The spindle links a valve's lever to its PTFE plug and stops both after a quarter turn. A hand may push with 2 N m, none of which should reach the plug.

Depths from the flow axis towards the lever:
- Plug: head face at 6.8 mm, slot 2.96 mm wide and 3.2 mm deep, upright when open.
- Body: 11 mm bore to 9.5, opening to 11.6 mm at 10.3. Beyond that a notch in its 15 mm bonnet allows a 3 mm wide stop to swing from upright 90 degrees to the left.
- An 8 x 1.5 O-ring must seal in the 11 mm bore.
- A wave spring, 10 x 7 mm and 2.6 mm high, presses with 50 N between the spindle and the nut's floor at 16.2.
- Nut: thread 13.9 mm inside, shaft hole 6.2 mm.
- Lever bore: 4.55 x 6.05 mm, starting at 18.1.

The plug wears, so everything may sink 0.8 mm. Wet service; 3,000 a year.

The stop decides the material: 2 N m at 6.25 mm is 320 N on a face of 2.1 mm², or 150 MPa. I use 316, turned in one piece and then milled for tang, lug and flats.

From the plug outwards, a 3 mm tang, 10.4 mm wide, presses into the slot. The journal is 10.92 mm, with an 8.6 mm groove that leaves the O-ring 1.2 mm, a 20% squeeze before stretch.

The lug is 3 mm wide, runs from 11.1 to 13.6 mm and reaches 6.85 mm, just inside the nut's thread. It clears the notch's floor by 0.8 mm for wear. Its roots have a 2.1 mm radius.

The spring sits on the face at 13.6 mm, centred by a 6.8 mm pilot. The 6 mm shaft ends at 26 mm and has two flats 4.5 mm apart. Torsion there is about 80 MPa at 2 N m.

The model, in build123d:

```python
"""Spindle."""

from build123d import *

EDGE = 0.5
BONNET_D = 15
HEAD_TO = 6.8
TANG_D = 10.4
TANG_W = 3
TANG_L = 3
JOURNAL_D, JOURNAL_TO = 10.92, 13.6
GROOVE_D = 8.6
GROOVE_FROM = 7.6
GROOVE_W = 2
LUG_W, LUG_REACH, LUG_FROM, LUG_HUB, LUG_FLOOR, LUG_R = 3, 6.85, 11.1, 9.5, 10.9, 2.1  # quarter-turn stop
WEAR = 0.8  # room for the plug to sink into its seat, under the lug and behind the lever
SHAFT_D, SHAFT_END, FLAT_X, PILOT_D, PILOT_L = 6, 26, 2.25, 6.8, 1.2
NUT_END = 17.3
HUB_FROM = NUT_END + WEAR


def section(points, plane=Plane.XZ):
    """Half section, as (radius, height), of a body about the plane's upright axis."""
    with BuildSketch(plane) as half:
        Polygon(*points, align=None)
    return half.sketch


def corners(sketch, *spots):
    return [sketch.vertices().sort_by_distance(spot)[0] for spot in spots]


def spindle_tip():
    """Outline from the tang's tip to the journal."""
    r, tip = TANG_D / 2, HEAD_TO - TANG_L
    return [(r - EDGE, tip), (r, tip + EDGE), (r, HEAD_TO - EDGE), (JOURNAL_D / 2, HEAD_TO)]


def spindle_shaft():
    """Outline from the spring's seat to the end of the shaft."""
    pilot, shaft, step = PILOT_D / 2, SHAFT_D / 2, JOURNAL_TO + PILOT_L
    return [(pilot, JOURNAL_TO), (pilot, step), (shaft, step), (shaft, SHAFT_END - EDGE), (shaft - EDGE, SHAFT_END)]


r, groove = JOURNAL_D / 2, GROOVE_D / 2
with BuildPart() as spindle:
    revolve(section([(0, HEAD_TO - TANG_L), *spindle_tip(), (r, GROOVE_FROM), (groove, GROOVE_FROM), (groove, GROOVE_FROM + GROOVE_W),
                     (r, GROOVE_FROM + GROOVE_W), (r, LUG_FROM), (LUG_REACH, LUG_FROM), (LUG_REACH, JOURNAL_TO),
                     *spindle_shaft(), (0, SHAFT_END)]), Axis.Z)
    with BuildSketch(Plane.XY.offset(LUG_FLOOR)) as round_lug:
        Circle(BONNET_D)
        Circle(LUG_HUB / 2, mode=Mode.SUBTRACT)
        Rectangle(LUG_W, LUG_REACH + EDGE, align=(Align.CENTER, Align.MIN), mode=Mode.SUBTRACT)
        fillet(corners(round_lug, (-LUG_W / 2, LUG_HUB / 2), (LUG_W / 2, LUG_HUB / 2)), LUG_R)
    extrude(amount=JOURNAL_TO - LUG_FLOOR, mode=Mode.SUBTRACT)
    for depth, width, length in ((HUB_FROM, 2 * FLAT_X, SHAFT_END - HUB_FROM), (HEAD_TO, TANG_W, -TANG_L)):
        with BuildSketch(Plane.XY.offset(depth)):
            Circle(JOURNAL_D)
            Rectangle(width, 2 * JOURNAL_D, mode=Mode.SUBTRACT)
        extrude(amount=length, mode=Mode.SUBTRACT)

result = spindle.part
```
